A concrete screed carries its wash water in a plastic tank beside its steel backbone, inside a sheet cover. This part is the floor under the tank.

Datum: x outward from the backbone's wall, y rearward from the inner face of the cover's front, z up from the bearers' tops.

- Two steel bearers, 50 mm wide, cross below at y = 58 and 818 and reach x = 450.
- The cover's inner faces stand at y = 0, y = 926 and x = 468. It is bolted at x = 410, z = -22, front and rear, with M6.
- The tank has M8 inserts in its base at x = 90 and 380, y = 178 and 718. Its outlet, with a 25 mm hose, points down at x = 230, y = 318.
- A full tank weighs 1.1 kN.
- Wet, gritty surroundings.
- 60 a year.

The floor has to carry 1.1 kN between two bearers and give the cover something to bolt to. One sheet of 3 mm S235, laser-cut and folded, does both. It measures 455 × 926 mm and is welded to the backbone and the bearers.

Taken as a plain strip over the 710 mm between bearers, it sees 1,100 N × 710 / 8 = 98 N m, or 143 MPa. The weld along the backbone lowers that. The outer edge is left flat and is the weak spot: it may sag by an estimated 10 mm under a full tank, which is to be tested.

The front and rear edges are folded down 45 mm and lie against the cover, with 6.6 mm holes for its bolts. Four 9 mm holes take the tank's bolts from below, and a 50 mm hole lets the outlet and its hose through. The corners stay open, so they need no welding.

The model, in build123d:

```python
"""Left deck, drawn in the machine's coordinates: the brief's datum lies at x = 200, y = 382, z = 900."""

import math
from build123d import *

HOUSING_HALF = 200
FLOOR_Z = 900
SKIN_T = 2
DECK_T = 3
SIDE_COVER = (670, 380, 1310, 800, 1255)
DECK_BOLT_Z = 878
WATER_BOLTS = [(x, y) for x in (290, 580) for y in (560, 1100)]
CUT = Mode.SUBTRACT


def polygon(corners):
    """A face through corners (u, v) or (u, v, radius)."""
    face = Face(Wire.make_polygon([c[:2] for c in corners]))
    for u, v, radius in (c for c in corners if len(c) == 3 and c[2]):
        face = face.fillet_2d(radius, [face.vertices().sort_by_distance((u, v, 0))[0]])
    return face


def bent_section(t, path, radius):
    """Sheet of thickness t on the left of a path, bent at each corner."""
    points = [Vector(*p) for p in path]
    ways = [(b - a).normalized() for a, b in zip(points, points[1:])]
    near, far = [], []
    for point, before, after in zip(points, [ways[0], *ways], [*ways, ways[-1]]):
        turn, middle = before.cross(after).Z, (before + after) / (1 + before.dot(after))
        radii = (0, 0) if abs(turn) < 1e-9 else (radius + t, radius) if turn > 0 else (radius, radius + t)
        near.append((point.X, point.Y, radii[0]))
        far.append((point.X - t * middle.Y, point.Y + t * middle.X, radii[1]))
    return polygon(near + far[::-1])


def block(x0, x1, y0, y1, z0, z1, radius=0, mode=Mode.ADD):
    solid = Solid.make_box(abs(x1 - x0), abs(y1 - y0), abs(z1 - z0), Plane((min(x0, x1), min(y0, y1), min(z0, z1))))
    add(solid.fillet(radius, solid.edges()) if radius else solid, mode=mode)


def rod(d, start, end, mode=Mode.ADD):
    way = Vector(end) - Vector(start)
    add(Solid.make_cylinder(d / 2, way.length, Plane(start, z_dir=way)), mode=mode)


def tray(x0, x1, y0, y1, z, t, drop, sides):
    """Sheet with its top at z, folded down on the sides named: W (x0), E (x1), S (y0), N (y1). The corners stay open."""
    a, b, c, d = (edge + way * 2 * t * (side in sides) for edge, way, side in zip((x0, x1, y0, y1), (1, -1, 1, -1), "WESN"))
    block(a, b, c, d, z - t, z)
    flange = bent_section(t, [(2 * t, -drop), (2 * t, 0), (-1, 0)], t)
    for side, corner, out, long in (("W", (a, c), (-1, 0, 0), d - c), ("E", (b, d), (1, 0, 0), d - c), ("S", (b, c), (0, -1, 0), b - a), ("N", (a, d), (0, 1, 0), b - a)):
        if side in sides:
            plane = Plane((*corner, z), x_dir=out, z_dir=Vector(out).cross(Vector(0, 0, 1)))
            extrude(plane * flange, long, dir=plane.z_dir)


def deck(cover):
    """The floor of a side cover, folded down at the front and rear."""
    out, y0, y1 = cover[:3]
    way = math.copysign(1, out)
    tray(*sorted((way * HOUSING_HALF, out - way * 15)), y0 + SKIN_T, y1 - SKIN_T, FLOOR_Z + DECK_T, DECK_T, 45, "SN")
    rod(6.6, (out - way * 60, y0, DECK_BOLT_Z), (out - way * 60, y1, DECK_BOLT_Z), CUT)


with BuildPart() as part:
    deck(SIDE_COVER)
    for x, y in WATER_BOLTS:
        rod(9, (x, y, FLOOR_Z), (x, y, FLOOR_Z + DECK_T), CUT)
    rod(50, (430, 700, FLOOR_Z), (430, 700, FLOOR_Z + DECK_T), CUT)  # water outlet

result = part.part
```
